- Holds a bought ball joint at the outer end of a buggy's wishbone.
- Datum: the ball's centre, with the stud pointing to plus.
- The joint's housing is 52.08 mm in diameter for a press fit in a 52 mm bore and runs from -22 to +9 mm. Its stud has an 18 mm neck, which swells from +19 mm on to 22.2 mm at +34 mm, and swings 39° each way. The suspension uses 34° at most, at full droop and lock.
- Two steel tubes, 38 x 5 or 32 x 3, are welded to the outside and come in from one side.
- The wheel carrier's face is at +36 mm.
- Loads: 13.9 kN pulling the joint out toward plus in a landing; 10.4 kN sideways under braking.
- Joints are replaced in service.
- 24 a year.

The worst load pulls the joint out of its open end, so the press fit needs a positive stop. A standard 52 x 2 circlip sits in a groove of 55 mm, directly against the housing at +9. The groove's shoulder has 252 mm² of area, so 13.9 kN gives 55 MPa. A lip with a 46 mm opening stops the joint at the back and leaves room to press it out again.

The cup is turned from S355 hollow bar, which wastes little metal and welds to the tubes. The outside is 62 mm, a 5 mm wall to match the heavier tube.

It runs on to +20 mm, which leaves solid metal beyond the groove. There, at the suspension's 34°, the neck's edge is 26.4 mm off the axis and would hit the 26 mm bore radius, so the mouth flares to 29.5 mm. At the joint's full 39° the edge would be 30.4 mm off the axis and hit the mouth: the cup lets the stud swing 37°, 3° more than the suspension uses.

The model, in build123d:

```python
"""Ball joint cup. The joint is pressed in against the lip, and a circlip takes the stud's pull."""

import math
from build123d import *

CUT = Mode.SUBTRACT
CUP_D, CUP_BORE, CUP_BACK, CUP_MOUTH, CUP_LIP = 62, 52, -25, 20, 3
JOINT_BACK = -22
JOINT_FACE = 9
JOINT_CLIP_D = 55
JOINT_GROOVE = 2.15


def rounded_path(points, radii, closed):
    """Lines through the points, with a tangent arc at each corner that has a radius."""
    corners = []
    for k, (p, r) in enumerate(zip(points, radii)):
        if not r:
            corners.append((p, None, p))
            continue
        a, b = (points[k - 1] - p).normalized(), (points[(k + 1) % len(points)] - p).normalized()
        half = math.radians(a.get_angle(b)) / 2
        corners.append((p + a * (r / math.tan(half)), p + (a + b).normalized() * (r / math.sin(half) - r), p + b * (r / math.tan(half))))
    edges = []
    for k, (start, middle, end) in enumerate(corners):
        if middle is not None:
            edges.append(Edge.make_three_point_arc(start, middle, end))
        onward = corners[(k + 1) % len(corners)][0]
        if (closed or k + 1 < len(corners)) and (onward - end).length > 1e-6:
            edges.append(Edge.make_line(end, onward))
    return Wire(edges)


def outline(corners):
    """A sketch through corners (u, v) or (u, v, radius)."""
    return Face(rounded_path([Vector(*c[:2]) for c in corners], [c[2] if len(c) > 2 else 0 for c in corners], True))


def bosses(centres, d, start, end, on=Plane.XY, mode=Mode.ADD):
    """Round bosses from start to end along the plane's normal."""
    with Locations(*[on.location * Pos(u, v, (start + end) / 2) for u, v in centres]):
        Cylinder(d / 2, abs(end - start), mode=mode)


def holes(centres, d, start, end, on=Plane.XY):
    bosses(centres, d, start, end, on, CUT)


def turned(profile, on=Plane.XY, mode=Mode.ADD):
    """Revolves a half section of corners (r, z) about the plane's normal."""
    revolve(on * (Plane.XZ * outline(profile)), Axis(on.origin, on.z_dir), mode=mode)


def ring(outer, bore, start, end, edge=0):
    """The half section of a ring, its outer edges chamfered."""
    r, b = outer / 2, bore / 2
    rim = [(r - edge, start), (r, start + edge), (r, end - edge), (r - edge, end)] if edge else [(r, start), (r, end)]
    return [(b, start), *rim, (b, end)]


CUP_R = CUP_BORE / 2
CUP_SECTION = (ring(CUP_D, 0, CUP_BACK, CUP_MOUTH, 1)[1:-1],
               [(CUP_R - CUP_LIP, CUP_BACK), (CUP_R - CUP_LIP, JOINT_BACK), (CUP_R, JOINT_BACK), (CUP_R, CUP_MOUTH - 5), (CUP_R + 3.5, CUP_MOUTH)])


def closed(section):
    return section[0] + section[1][::-1]


with BuildPart() as part:
    turned(closed(CUP_SECTION))
    holes([(0, 0)], JOINT_CLIP_D, JOINT_FACE, JOINT_FACE + JOINT_GROOVE)

result = part.part
```
